- Drives the nut of a lifting column from its gear motor.
- Motor: 600 rpm, 1.8 N m, with a 12 mm shaft and a 4 mm wide parallel key.
- Wheel: 44 teeth, module 1.5, pressure angle 20°, 16 mm wide, fixed to the nut.
- Screw: 4 mm of lead. The column must rise at no less than 25 mm/s, with as much force as that speed allows.
- The distance between motor and wheel axes is still open, from 50 to 58 mm.
- Room: a pocket 55 mm across round the motor's shaft and 20 mm high, open toward the wheel.
- Greased, indoors, turning both ways, a few lifts a minute.
- Quantity: 200 a year.

Speed sets the tooth count. At 25 mm/s the nut turns at 375 rpm, so the ratio may be at most 600/375 = 1.6, and 44/1.6 asks for at least 27.5 teeth. Twenty-eight is the smallest count that does it, and so keeps the most force. The column rises at 25.5 mm/s, and the axes lie 1.5 × (44 + 28)/2 = 54 mm apart, inside the open range.

The teeth carry 1.8 N m / 0.021 m = 86 N, which is little for C45, so they need no hardening. The blank is turned, the teeth are hobbed and the keyway is broached through.

The pinion is as wide as the wheel, 16 mm, and 45 mm across its tips, so it clears the pocket. The teeth are cut 0.15 mm thin for backlash, and one end of the bore has a lead-in for the shaft. The key carries only the torque, so the pinion is set on the shaft with retaining compound, which keeps it from sliding off.

The part in build123d (millimetres):

```python
"""Pinion."""

import math
from types import SimpleNamespace as Sizes
from build123d import *

LEAD = 0.4  # lead-in chamfer
GEARS = Sizes(module=1.5, wheel=44, pinion=28, wide=16, room=20, backlash=0.15)
LIFT_MOTOR = Sizes(d=56, gear=50, can=52, long=150, boss=32, pcd=44, shaft=12, out=30)
BOTH = (1, -1)
SECTION_TABLE = []


def half_section(*points):
    """Half of a round piece, from (diameter, z) points; a third number is the radius of an arc that ends there."""
    with BuildSketch(Plane.XZ, mode=Mode.PRIVATE) as sketch:
        with BuildLine():
            for a, b in zip(points, points[1:] + points[:1]):
                ends = (a[0] / 2, a[1]), (b[0] / 2, b[1])
                if math.dist(*ends) > 1e-6:
                    RadiusArc(*ends, b[2]) if len(b) > 2 else Line(*ends)
        make_face()
    SECTION_TABLE.append(sketch.sketch)
    return sketch.sketch


def circle_of(d, count, z=0, start=0):
    return [Rot(0, 0, start + k * 360 / count) * Pos(d / 2, 0, z) for k in range(count)]


def key_slot(key, d, long):
    """The keyway through a hub about z, on its +x side."""
    Box(d / 2 + key.hub, key.b, 2 * long, align=(Align.MIN, Align.CENTER, Align.CENTER), mode=Mode.SUBTRACT)


def tip_diameter(teeth):
    return GEARS.module * (teeth + 2)


def tooth_gaps(teeth, z):
    """The gaps between involute teeth of 20 degrees, with a tooth on +x."""
    m, pressure = GEARS.module, math.radians(20)
    pitch_r = m * teeth / 2
    base, root, over = pitch_r * math.cos(pressure), pitch_r - 1.25 * m, pitch_r + 1.1 * m

    def flank(r, side):
        roll = math.acos(min(base / r, 1))
        turn = side * ((math.pi * m / 2 + GEARS.backlash) / (2 * pitch_r) - math.tan(pressure) + pressure + math.tan(roll) - roll)
        return r * math.cos(turn), r * math.sin(turn)

    start = max(base, root)
    with BuildSketch(mode=Mode.PRIVATE) as gap:
        with BuildLine():
            for side in BOTH:
                ThreePointArc(*[flank(r, side) for r in (start, pitch_r, over)])
            Line(flank(over, -1), flank(over, 1))
            Polyline(*dict.fromkeys([flank(start, 1), flank(root, 1), flank(root, -1), flank(start, -1)]))
        make_face()
    return [at * gap.sketch.face() for at in circle_of(0, teeth, z, 180 / teeth)]


PINION_KEY = Sizes(b=4, hub=1.8)

bore, tip = LIFT_MOTOR.shaft, tip_diameter(GEARS.pinion)
with BuildPart() as pinion:
    revolve(half_section((bore, 0), (tip, 0), (tip, GEARS.wide), (bore + 2 * LEAD, GEARS.wide), (bore, GEARS.wide - LEAD)), Axis.Z)
    extrude(tooth_gaps(GEARS.pinion, 0), amount=GEARS.wide, dir=(0, 0, 1), mode=Mode.SUBTRACT)
    key_slot(PINION_KEY, LIFT_MOTOR.shaft, GEARS.wide)

result = pinion.part
```
